Design the housing over a SCARA's outer arm. It keeps hands and dust off motors and belts, takes knocks, and must be UL 94 V-0. 600 a year.

Datum: elbow axis, arm's underside; the quill is at x −112, y −55.

- Arm: L-shaped plan, R50 about the elbow and R37 about the quill, with a ledge at 14 mm. Above it a rim, 3.1 mm further in and shifted 0.3 mm toward −y, rises to 35 mm; it is rounded R4.2 in the crook of the L and R2 at the square corner. An M4 thread faces −y at x −1, z 22.
- Connector panel: top at 157 mm, M4 nuts at x ±34, y 0. Its fittings fill x −30 to 29, y −36 to 29 and must stay reachable. The panel reaches 43.5 mm from the elbow axis in x and toward +y. Four screws with Ø8 washers, at x ±37, y −16 and x ±28.5, y 26.6, stand 1.8 mm above it.
- Motors: at least 5 mm inside the rim's outline, up to 140 mm. Their mounts: 0.5 mm inside it, up to 44 mm.
- Lift: 42 mm wide about the quill's line, x −133 to −55, rising to 261 mm; its Ø12 screw at x −75 reaches 267 mm.

It goes on from above.

The shape is a deep double box with pads and an opening, so I mould it in flame-retardant ABS with 2.5 mm walls. It parts at the hem and draws straight off its core.

The hem sits 0.8 mm above the arm's ledge. The lower walls have only 0.6° of draft: the rim rises 20 mm inside them with at most 0.9 mm of play, and at 3° they would foul it. Above 110 mm the draft grows to 3° round the elbow and 4.5° on the tower's flanks, which eases a core some 280 mm deep.

The deck is at 162 mm. Round the connector opening runs a lip, and two Ø9 pads surround the screw holes; all end at 157 mm and rest on the panel, so tightening does not bend the deck. Only the lift needs height, so only its tower goes up to about 300 mm, with its ceiling some 30 mm over the screw.

Inside corners between walls have radii against cracking. The connector opening's six corners have a 2 mm radius, because a knock could start a crack at a sharp one; they still clear the fittings. The 5 mm side hole is drilled afterwards, which saves a slide in the mould.

CAD program (CadQuery, mm):

```python
"""Cover."""

import math
import cadquery as cq

DOWN, FRONT, REAR, RIGHT = (0, 0, -1), (-1, 0, 0), (1, 0, 0), (0, 1, 0)


def tan(degrees):
    return math.tan(math.radians(degrees))


CLEAR = {3: 3.4, 4: 4.5, 5: 5.5, 6: 6.6}
LINK_2 = 125
QUILL_OFFSET = 55
ELBOW_R, NOSE_R = 50, 37
QUILL = (-math.sqrt(LINK_2 ** 2 - QUILL_OFFSET ** 2), -QUILL_OFFSET)
CHASSIS_H = 35
CHASSIS_BAND = 14
SIDE_SCREW_X, SIDE_SCREW_Z = -1, 22
COVER_WALL, COVER_Z, CREASE_Z, DECK_Z, ROOF_Z = 2.5, CHASSIS_BAND + 0.8, 110, 162, 297
SKIRT_DRAFT, ELBOW_DRAFT, NOSE_DRAFT, ROOF_SLOPE = 0.6, 3, 4.5, 5
DECK_EDGE_R, ROOF_R, ROOF_FRONT, TOWER_REAR, HIP_X = 2, 10, QUILL[0] - 21, -48, -88
WINDOW = [(-30, -37), (30, -37), (30, 16.5), (13.5, 34), (-13.5, 34), (-30, 16.5)]
WINDOW_CORNER = 2  # a knock could start a crack at a sharp corner
LIP_W, LIP_H, LIP_ROOT_R, COVER_BOSS_D, COVE_R = 1.5, 2.5, 0.6, 9, 1.5
COVER_FILLET = COVER_WALL / 2  # in the corners between walls, the tower's root and the crook of the L among them
COVER_SCREWS = [(-34, 0), (34, 0)]
COVER_SIDE_HOLE_D = 5


def sharp_edges(part, hollow):
    """The edges at which a solid's faces meet in a valley (hollow) or in a ridge."""
    solid = part.solids().val()

    def is_sharp(edge):
        if edge.Length() <= 0.01:
            return False
        middle = edge.positionAt(0.5)
        faces = edge.ancestors(solid, "Face").Faces()
        one, other = faces[0].normalAt(middle), faces[-1].normalAt(middle)
        return (math.degrees(one.getAngle(other)) > 30
                and solid.isInside(middle + (one - other) * 0.1) == hollow)

    return part.edges().filter(is_sharp)


def cover_flank(half, draft, bottom, top):
    """Three points up a side wall of the cover: its hem, its crease and its top."""
    at_crease = half - (CREASE_Z - COVER_Z) * tan(SKIRT_DRAFT)
    return [(half + (COVER_Z - bottom) * tan(SKIRT_DRAFT), bottom), (at_crease, CREASE_Z),
            (at_crease - (top - CREASE_Z) * tan(draft), top)]


def roof_height(x):
    return ROOF_Z + (x - QUILL[0]) * tan(ROOF_SLOPE)


def cover_body(inset=0, bottom=COVER_Z):
    """The cover's outside as one solid; with inset, the room under it."""
    deck, sky, rear, front = DECK_Z - inset, ROOF_Z + 2 * ROOF_R, TOWER_REAR - inset, ROOF_FRONT + inset
    elbow_flank = cover_flank(ELBOW_R - inset, ELBOW_DRAFT, bottom, deck)
    nose_flank = cover_flank(NOSE_R - inset, NOSE_DRAFT, bottom, roof_height(HIP_X) - inset / 2)
    nose_flank.append((nose_flank[-1][0] - ROOF_R, nose_flank[-1][1] + ROOF_R))
    rear_top = rear - (ROOF_Z - DECK_Z) * tan(SKIRT_DRAFT)
    roof = [(rear_top, roof_height(rear_top) - inset), (front, roof_height(front) - inset)]
    brow = roof[1][1] - 2 * ROOF_R

    def up_elbow(*start):
        """A profile led up the elbow's flank and, on the outside, round the edge of the deck."""
        if inset:
            return cq.Workplane("XZ").polyline([*start, *elbow_flank])
        draft, half_turn = math.radians(ELBOW_DRAFT), math.radians(45 + ELBOW_DRAFT / 2)
        reach = DECK_EDGE_R * tan(45 - ELBOW_DRAFT / 2)
        x = elbow_flank[-1][0]
        return (
            cq.Workplane("XZ")
            .polyline([*start, *elbow_flank[:2], (x + reach * math.sin(draft), deck - reach * math.cos(draft))])
            .threePointArc(
                (x - reach + DECK_EDGE_R * math.cos(half_turn), deck - DECK_EDGE_R + DECK_EDGE_R * math.sin(half_turn)),
                (x - reach, deck),
            )
        )

    def elbow_section():
        return up_elbow((0, bottom)).lineTo(0, deck).close()

    side_view = (
        up_elbow()
        .polyline([(rear, deck), *roof, (front - 4, brow), (front - NOSE_R, brow), (front - NOSE_R, bottom)],
                  includeCurrent=True)
        .close()
        .extrude(2 * QUILL_OFFSET)
        .edges("|Y")
        .filter(lambda edge: edge.Center().z > brow + ROOF_R)
        .fillet(ROOF_R - inset)
    )
    across_quill = cq.Plane(origin=(*QUILL, 0), xDir=RIGHT, normal=REAR)
    return (
        cq.Workplane(across_quill)
        .polyline([(0, bottom), *nose_flank, (0, sky)])
        .close()
        .revolve(180, (0, 0, 0), (0, 1, 0))
        .polyline(nose_flank + [(-y, z) for y, z in reversed(nose_flank)])
        .close()
        .extrude(ELBOW_R - QUILL[0] + 1)
        .intersect(side_view)
        .union(elbow_section().revolve(180, (0, 0, 0), (0, 1, 0)))
        .union(elbow_section().extrude(QUILL_OFFSET))
        .union(elbow_section().extrude(-QUILL_OFFSET).rotate((0, 0, 0), (0, 0, 1), 180))
    )


def cover_skin():
    """The cover's outside, blended at the tower's root and in the crook of the L."""
    skin = sharp_edges(cover_body(), hollow=True).edges("<Y").fillet(COVER_FILLET)
    return sharp_edges(skin, hollow=True).fillet(COVER_FILLET)


def cover_cove(bottom):
    """Fills the square corner from the hem past the crease to the deck."""
    deck = DECK_Z - COVER_WALL
    rear, side = cover_flank(ELBOW_R - COVER_WALL, ELBOW_DRAFT, bottom, deck), cover_flank(NOSE_R - COVER_WALL, NOSE_DRAFT, bottom, deck)
    mid = COVE_R * math.sqrt(0.5)
    sections = [
        cq.Workplane("XY", origin=(x - COVE_R, QUILL[1] - half + COVE_R, z))
        .moveTo(0, -COVE_R)
        .lineTo(0, -2 * COVE_R)
        .lineTo(2 * COVE_R, -2 * COVE_R)
        .lineTo(2 * COVE_R, 0)
        .lineTo(COVE_R, 0)
        .threePointArc((mid, -mid), (0, -COVE_R))
        .close()
        .val()
        for (x, z), (half, _) in zip(rear, side)
    ]
    return cq.Workplane(obj=cq.Solid.makeLoft(sections, True))


def cover_room(bottom=COVER_Z - 1):
    """The room under the cover, less the lip round the window and the two screw pads."""
    room = sharp_edges(cover_body(COVER_WALL, bottom), hollow=True).fillet(COVER_WALL)
    room = room.cut(cover_cove(bottom))
    room = (
        sharp_edges(room, hollow=False)
        .filter(lambda edge: edge.Center().z > CREASE_Z)
        .fillet(COVER_FILLET)
    )
    # relief for the rounded inside corner of the chassis rim
    relief = (
        cq.Workplane("XY", origin=(COVER_WALL - ELBOW_R, QUILL[1] + NOSE_R - COVER_WALL, bottom))
        .polyline([(-3.8, -1), (1, -1), (1, 3.8)])
        .close()
        .extrude(CHASSIS_H + 1 - bottom, taper=SKIRT_DRAFT)
    )
    lip = (
        cq.Workplane("XY", origin=(0, 0, DECK_Z - COVER_WALL))
        .polyline(WINDOW)
        .close()
        .offset2D(LIP_W)
        .extrude(-LIP_H)
        .pushPoints(COVER_SCREWS)
        .circle(COVER_BOSS_D / 2)
        .extrude(-LIP_H)
    )
    room = room.union(relief).cut(lip)
    ceiling = room.faces("|Z").faces(">Z").val()
    return room.newObject(ceiling.innerWires()[0].Edges()).fillet(LIP_ROOT_R)


def cover_window():
    return (
        cq.Workplane(cq.Plane(origin=(0, 0, DECK_Z), xDir=FRONT, normal=DOWN))
        .polyline(WINDOW)
        .close()
        .offset2D(-WINDOW_CORNER)
        .offset2D(WINDOW_CORNER)
        .pushPoints(COVER_SCREWS)
        .circle(CLEAR[4] / 2)
        .extrude(COVER_WALL + LIP_H, taper=1)
    )


side_hole = (
    cq.Workplane("XZ", origin=(SIDE_SCREW_X, QUILL[1] - NOSE_R, SIDE_SCREW_Z))
    .circle(COVER_SIDE_HOLE_D / 2)
    .extrude(-(COVER_WALL + 1))
)

result = cover_skin().cut(cover_room()).cut(cover_window()).cut(side_hole)
```
